Lower barrel of a 10 µL air-displacement pipette; heights from its lower end.

- Disposable tip: mouth 3.4 mm, narrowing 0.07 mm per mm for 8 mm.
- Ejector sleeve outside, sliding from 12.5 down to 1 mm: bore 4.15 mm at its end, 4.9 at 15 mm up, 8.4 at 20, 9.1 at 52.
- Piston, 1.01 mm, descends to 16 mm.
- Seal: 5.2 mm flange at 35 mm; 1.5 × 1.5 mm neck below, O-ring 1.0 mm thick.
- Above it: return spring, 5.3 mm; shoulder, 5.7 mm, descending to 81.5 mm.
- Stop collar, 10.9 mm, lands at 86 mm. A second descends to 106 mm.
- Body: tube end at 106 mm, bore 14.4 mm, clamped by a nut with 15.5 mm opening, 17 mm recess.
- Loads: 50 N up on the lower end, 45 N down on the stop.
- 121 °C steam, ethanol; 27 g at most; 20,000 a year.

One piece carries the tip's cone, the seal's seat and the first stop, so their distances cannot shift. I mould it in PVDF, which stands steam and ethanol. In stainless steel its 3.8 cm³ would weigh 30 g, over the 27 g allowed.

- **Cone:** 3.1 mm at the end before its chamfer, widening 0.07 mm per mm like the tip. With 0.04 mm of press the tip seats (3.44 − 3.1) / 0.07 = 4.86 mm deep. The mould opens along the axis, so no parting line crosses this face.
- **Strength:** 50 N on the 3.1 mm² end face is 16 MPa.
- **Passage:** two core pins meet at 14 mm, 2 mm below the piston's lowest point. The lower pin can therefore be thin, and leaves the cone its wall.
- **Gland:** 3.1 mm across, it squeezes the O-ring to 0.8 mm.
- **Top:** a 16.8 mm flange is clamped, and a 14.2 mm spigot centres in the body. The mouth flares to 12.9 mm to guide the second collar in.

CAD program (FreeCAD, mm):

```python
"""Tip holder."""

import FreeCAD as App
import Part
from FreeCAD import Vector

GATE_FLAT = 0.55  # on a flange's rim: room for the gate's vestige
FLANGE_AT = 104
FLANGE_T = 2
FLANGE_D = 16.8
CONE_D, CONE_TAPER, CONE_L = 3.1, 0.07, 8  # tip cone 10: takes the usual 10 µL tips
STEP_AT, STEP_D = 10.8, 3.95
THROAT_AT, SEAL_AT, FLOOR_AT = 14, 35, 86
GLAND_D, GLAND_H = 3.1, 1.6
MOUTH_D, MOUTH_H = 12.9, 1.5  # leads the upper stop collar into the chamber
STUB_BORE = 14.4


def turned(*points):
    """Solid of revolution about Z from (radius, height) points."""
    wire = Part.makePolygon([Vector(r, 0, z) for r, z in points + points[:1]])
    return Part.Face(wire).revolve(Vector(0, 0, 0), Vector(0, 0, 1), 360)


seat, top, cone = FLANGE_AT + FLANGE_T, FLANGE_AT + FLANGE_T + 2, (CONE_D + CONE_TAPER * CONE_L) / 2
part = turned((0, 0), (CONE_D / 2 - 0.35, 0), (CONE_D / 2 + 0.02, 0.6), (cone, CONE_L), (cone + 0.03, STEP_AT), (STEP_D / 2, STEP_AT), (2.2, 29),
              (3.9, 34), (4.6, 81.7), (7.3, 85), (7.65, FLANGE_AT), (FLANGE_D / 2, FLANGE_AT), (FLANGE_D / 2, seat),
              (STUB_BORE / 2 - 0.1, seat), (STUB_BORE / 2 - 0.15, top), (0, top))
# keeps the gate off the connecting nut
part = part.cut(Part.makeBox(FLANGE_D, 2 * FLANGE_D, top, Vector(FLANGE_D / 2 - GATE_FLAT, -FLANGE_D, 0)))
# air passage, gland, spring bore and chamber
bore = turned((0, 0), (0.68, 0), (0.55, THROAT_AT), (0.8, THROAT_AT), (0.98, SEAL_AT - GLAND_H), (GLAND_D / 2, SEAL_AT - GLAND_H),
              (GLAND_D / 2, SEAL_AT - 0.4), (GLAND_D / 2 + 0.25, SEAL_AT), (2.8, SEAL_AT), (3.3, FLOOR_AT - 1), (3.7, FLOOR_AT),
              (5.6, FLOOR_AT), (5.9, top - MOUTH_H), (MOUTH_D / 2, top), (0, top))

result = part.cut(bore)
Part.show(result)
```
